- One sheet of the stator of a four-pole, six-coil motor; the finished stack is 50 mm long and is bonded in a mild steel tube of 57 mm bore and 1 mm wall.
- The rotor inside is 28 mm in diameter. Its field puts 0.55 mWb through each tooth, at 133 Hz.
- Each tooth, at 30° and every 60° on, carries 13 turns of wire 1.2 mm thick, over a 0.25 mm liner. The wire goes in through the slot's mouth; a 2.2 mm winding needle must pass too.
- Four M3 tie screws, 2.7 mm in the shank, pass through on a 49.5 mm circle at 45°.
- End insulators are located by 1.8 mm pegs at 24.75 mm radius, 90°, and at 24 mm, 270°.
- 1,500 motors a year, each with a full stack.

At 133 Hz, 0.5 mm sheet is thin enough, and 100 of them make the stack. That is 150,000 a year, so a progressive die pays. M400-50A comes with an insulating coat on its faces, which keeps eddy currents within each sheet.

The teeth are 7.5 mm wide: 0.55 mWb over 7.5 × 50 mm is 1.5 T. The bore is 29 mm, for an air gap of 0.5. The winding window runs from 15.6 to 21.3 mm along a tooth, room for four wires side by side inside the liner. Slot mouths of 2.8 mm leave 0.3 mm on each side of the needle.

The tie holes are 3.4 mm, clear of the shanks. They are the sheet's weak spot: about 2.9 mm of yoke is left beside them. The teeth are 120 electrical degrees apart, so the yoke's flux peaks at 0.55 / √3 = 0.32 mWb, which would be 2.2 T there. The sheet saturates over that short length, and the tube's wall takes a share: over both, 3.9 mm, the mean is 1.6 T. The 2 mm peg holes lie behind two teeth, where the flux divides. The outside, 56.95 mm, leaves 0.05 mm on the diameter for the bond, 0.025 all round.

The part in CadQuery (millimetres):

```python
"""Lamination."""

import math
import cadquery as cq

TUBE_BORE = 57  # H7
KEY_ANGLE = 90
TIE_PCD = 49.5
TIE_COUNT = 4
TIE_START = 45
TIE_HOLE_D = 3.4
SHEET_T = 0.5
STATOR_D, STATOR_BORE = TUBE_BORE - 0.05, 29
TEETH, FIRST_TOOTH, TOOTH_W, MOUTH_W = 6, 30, 7.5, 2.8
SHOE_R, YOKE_R = 15.6, 21.3  # the winding window, along a tooth
SLOT_FILLET, SLOT_BACK_FILLET, TIP_FILLET = 0.5, 3, 0.3
PEG_D = 2
PEG_RS = (24.75, -24)
TOOTH_ANGLE = 360 / TEETH


def polar(r, angle):
    return r * math.cos(math.radians(angle)), r * math.sin(math.radians(angle))


def turned(point, angle):
    x, y = point
    c, s = polar(1, angle)
    return x * c - y * s, x * s + y * c


def outline(corners):
    """A face through corners (x, y, fillet radius)."""
    points = [corner[:2] for corner in corners]
    sketch = cq.Sketch().polygon(points + points[:1])
    for x, y, radius in corners:
        if radius:
            sketch = sketch.reset().vertices(cq.selectors.NearestToPointSelector((x, y, 0))).fillet(radius)
    return sketch.reset()


def slot_corners(side):
    """Corners round the slot that lies along +x, from those of one side, which are given along and across their tooth."""
    half = [(*turned((u, v), -TOOTH_ANGLE / 2), radius) for u, v, radius in side]
    return half + [(x, -y, radius) for x, y, radius in reversed(half) if abs(y) > 1e-6]


def across_to_mouth(u, offset=0):
    """How far across a tooth, at u along it, a line lies that runs offset beside the middle of the slot."""
    half = math.radians(TOOTH_ANGLE / 2)
    return u * math.tan(half) - offset / math.cos(half)


def slot_wall(inset, lip_end):
    """One side of a slot's wall, moved inward by inset, from under the shoe to the middle of the yoke."""
    shoe, yoke, flank = SHOE_R + inset, YOKE_R - inset, TOOTH_W / 2 + inset
    return [(shoe, lip_end, 0), (shoe, flank, SLOT_FILLET - inset), (yoke, flank, SLOT_FILLET - inset),
            (yoke, across_to_mouth(yoke), SLOT_BACK_FILLET - inset)]


def slot_punch():
    """A slot with its mouth, which runs on into the bore."""
    start, tip = STATOR_BORE / 2 - MOUTH_W, across_to_mouth(SHOE_R, MOUTH_W / 2)
    return slot_corners([(start, across_to_mouth(start, MOUTH_W / 2), SLOT_FILLET), (SHOE_R, tip, TIP_FILLET), *slot_wall(0, tip)[1:]])


slot = cq.Workplane("XY").placeSketch(outline(slot_punch())).extrude(SHEET_T)
lamination = cq.Workplane("XY").circle(STATOR_D / 2).circle(STATOR_BORE / 2).extrude(SHEET_T)
for i in range(TEETH):
    angle = FIRST_TOOTH - TOOTH_ANGLE / 2 + i * TOOTH_ANGLE
    lamination = lamination.cut(slot.rotate((0, 0, 0), (0, 0, 1), angle))

ties = (
    cq.Workplane("XY")
    .polarArray(TIE_PCD / 2, TIE_START, 360, TIE_COUNT)
    .circle(TIE_HOLE_D / 2)
    .extrude(SHEET_T)
)
pegs = (
    cq.Workplane("XY")
    .pushPoints([polar(r, KEY_ANGLE) for r in PEG_RS])
    .circle(PEG_D / 2)
    .extrude(SHEET_T)
)

result = lamination.cut(ties).cut(pegs)
```
